A 2,100 kg excavator is hoisted by two points on its canopy. Each point sits on the upper rear bend of a side frame.

- Frame: 44.45 mm square steel tube. The bend turns from level to straight down; its outer face has a radius of 157 mm.
- The sling's shackle has a pin of up to 32 mm and needs 35 mm between the pin's hole and the tube.
- The pull is upward, in the tube's own plane.
- Load: twice the machine's weight on the two points, 20.6 kN each.
- The point stays on the machine, in the weather.
- 600 a year.

The pull lies in the tube's plane, so a flat plate standing on the middle of the tube takes it without bending sideways. It is 9.5 mm S355, laser-cut, welded on and painted.

Its lower edge follows the bend's outer face over about 42°. That gives some 115 mm of seam on each side, spread along the curve instead of pulling at one spot.

The hole is 36 mm, to pass a 32 mm pin freely. It lies 142 mm behind and 165 mm above the bend's centre, which leaves 42 mm to the tube for the shackle.

A 32 mm radius round the hole leaves 14 mm of steel. At twice the machine's weight, the section beside the hole carries 20.6 kN / (28 × 9.5 mm²) = 77 MPa.

The model, in OpenSCAD:

```openscad
// Lifting eye, drawn at its place on the machine.
//
// y runs rearward from the slew axis and z up from the ground, so the bend's centre is at y = 530, z = 2120.
// x = 0 is the middle of the tube.

$fn = 360;

T10 = 9.53;
POST = 44.45;
POST_BEND = 135;
POST_REAR = 665;
ROOF_Z = 2255;
EYE = [672, 2285];

// The canopy hoop's rear bend seen from the side, filled, so far outside its middle.
module hoop_side(offset) {
    translate([POST_REAR - POST_BEND, ROOF_Z - POST_BEND])
        circle(r = POST_BEND + offset);
}

// sketch in y and z, extrude along x
rotate([90, 0, 90])
    linear_extrude(height = T10, center = true)
        difference() {
            hull() {
                polygon([[590, 2230], [665, 2175], [682, 2190], [595, 2275]]);
                translate(EYE) circle(r = 32);
            }
            hoop_side(POST / 2);
            translate(EYE) circle(d = 36);
        }
```
